This frame carries the filter of a pool robot: a woven polyester mesh, 0.3 mm thick with 180 µm openings, through which 8 m³/h rise from the dirt tray below. From the robot's vertical axis, the tray's lip that it rests on is 291.5 mm wide with 72 mm corners, and its ends bow out to 324.5 mm overall. A collar of 59.7 to 61.7 mm radius supports it round the central pod, and round towers at y = ±141 mm, open inside 30 mm radius, need access from above, and their rims, which reach to 32.7 mm radius and are level with lip and collar, carry the frame too; wheel housings begin at x = ±134.5 mm and reach to y = ±43.4 mm, or ±43.55 mm at the frame's edge. A sealing rib presses on it from above, 2 to 7 mm inside the edge, and a ring on the pod, of 60.8 to 62.6 mm radius, presses it on the collar. The owner lifts it out and hoses it; 100,000 a year.

The frame must seal under the rib, on the collar and on the towers' rims, keep the mesh flat and survive an owner's hands. Polypropylene is light, tough and unharmed by chlorine. It is moulded over the mesh's edge, so there is no glue line to fail.

It is 3 mm thick. The border is 11 mm wide, and 9.6 mm at its narrowest beyond the towers' openings, which holds the sealing rib wherever it runs. Round the pod a 7 mm band surrounds a 117 mm hole and lies on the collar. Two more openings, of 29 mm radius and cut off flat at y = ±151.5 mm, give access to the towers, and the frame round them lies on the towers' rims. Toward the pod nothing presses it down there, so a screen that bows can let dirt by. With 1 kPa across a clogged mesh, a strip only 60 mm wide lifts the 93 mm between the pod's ring and the sealing rib with 5.6 N. Even a polypropylene bar (1300 MPa) as wide as the bands on both sides of a tower, 22 mm, bows by 5 × 5.6 × 93³ / (384 × 1300 × 49.5) = 0.9 mm, five times the mesh's openings. So the seal on the towers' rims is missed, and the pod must get two arms that press on the frame's ribs at x = 0, out to those rims. Notches pass the wheel housings with 0.25 to 0.5 mm to spare, a gap that lets sand of up to 0.5 mm by, and of nearly 1 mm where the frame sits to one side. The mesh's openings are 0.18 mm, so the notches must be cut wider and edged with a soft lip, of an elastomer that bonds to polypropylene, which touches the housings however the frame sits.

Ribs 7 mm wide divide the mesh into six windows. The mesh lies flush with the underside, so the rising flow presses it against the ribs, and dirt finds no ledge there. It runs half way into border and bands.

Polypropylene shrinks, which would leave the mesh slack. The mould is therefore 1.6% oversize and the mesh is stretched by as much, so both come back to size together. How far a clogged screen bows, and whether it still lifts off the towers' rims under the pod's arms, is to be tested.

CAD program (CadQuery, mm):

```python
"""Screen frame."""

import math
import cadquery as cq

SIDES = (1, -1)
THICK = 3  # wall of the tray, its towers and wheel housings
FLOOR = 12
FLANGE_Z = 52
TRAY_HALF, TRAY_CORNER, TRAY_DRAFT = 143.5, 70, 3
BULGE_X, BULGE_EDGE, BULGE_Y = 100, 143.5, 160  # each end bows out beyond the corners
TOWER_Y = 141
TOWER_TOP = FLANGE_Z + THICK
HOUSING_X = 137
SCREEN_T, MESH_T, FRAME_W, RIB_W, RIB_Y, SCREEN_HOLE, TOWER_HOLE = 3, 0.3, 11, 7, 28, 117, 58
SCREEN_NOTCH = 87.6
TOWER_HOLE_END = 151.5


def tan(degrees):
    return math.tan(math.radians(degrees))


def tray_plan(inset, z, part, thick):
    """A plate with the tray's outline at height z: its "corners" or its bowed "ends"."""
    grow = (z - FLOOR) * tan(TRAY_DRAFT) - inset
    if part == "corners":
        side = 2 * (TRAY_HALF + grow)
        return cq.Workplane("XY").rect(side, side).extrude(thick).edges("|Z").fillet(TRAY_CORNER + grow)
    sag = BULGE_Y - BULGE_EDGE
    radius = (BULGE_X**2 + sag**2) / (2 * sag)
    plate = cq.Workplane("XY").rect(2 * (BULGE_X + grow), 400).extrude(thick)
    for side in SIDES:
        bow = cq.Workplane("XY").center(0, side * (BULGE_Y - radius)).circle(radius + grow).extrude(thick)
        plate = plate.intersect(bow)
    return plate.edges("|Z").fillet(max(10 + grow, 1))


def screen_outline(inset, thick):
    """The screen's outline, notched round the wheel housings."""
    notches = (
        cq.Workplane("XY")
        .rarray(2 * (HOUSING_X - THICK) + 40, 1, 2, 1)
        .rect(40 + 2 * inset, SCREEN_NOTCH + 2 * inset)
        .extrude(thick)
    )
    return (
        tray_plan(inset, TOWER_TOP, "corners", thick)
        .union(tray_plan(inset, TOWER_TOP, "ends", thick))
        .cut(notches)
    )


def screen_holes(grow, tower_grow, thick):
    """The holes for the pod and over the two towers."""
    limit = cq.Workplane("XY").rect(100, 2 * (TOWER_HOLE_END + tower_grow)).extrude(thick)
    pod = cq.Workplane("XY").circle(SCREEN_HOLE / 2 + grow).extrude(thick)
    return (
        cq.Workplane("XY")
        .pushPoints([(0, TOWER_Y), (0, -TOWER_Y)])
        .circle(TOWER_HOLE / 2 + tower_grow)
        .extrude(thick)
        .intersect(limit)
        .union(pod)
    )


def mesh_outline():
    """The mesh runs half way into the frame."""
    return screen_outline(FRAME_W / 2, MESH_T).cut(screen_holes(RIB_W / 2, FRAME_W / 2, MESH_T))


windows = (
    screen_outline(FRAME_W, SCREEN_T)
    .cut(screen_holes(RIB_W, FRAME_W, SCREEN_T))
    .cut(cq.Workplane("XY").rect(RIB_W, 400).extrude(SCREEN_T))
    .cut(cq.Workplane("XY").rarray(1, 2 * RIB_Y, 1, 2).rect(400, RIB_W).extrude(SCREEN_T))
)
frame = (
    screen_outline(0, SCREEN_T)
    .cut(screen_holes(0, 0, SCREEN_T))
    .cut(windows)
    .cut(mesh_outline())
)

result = frame
```
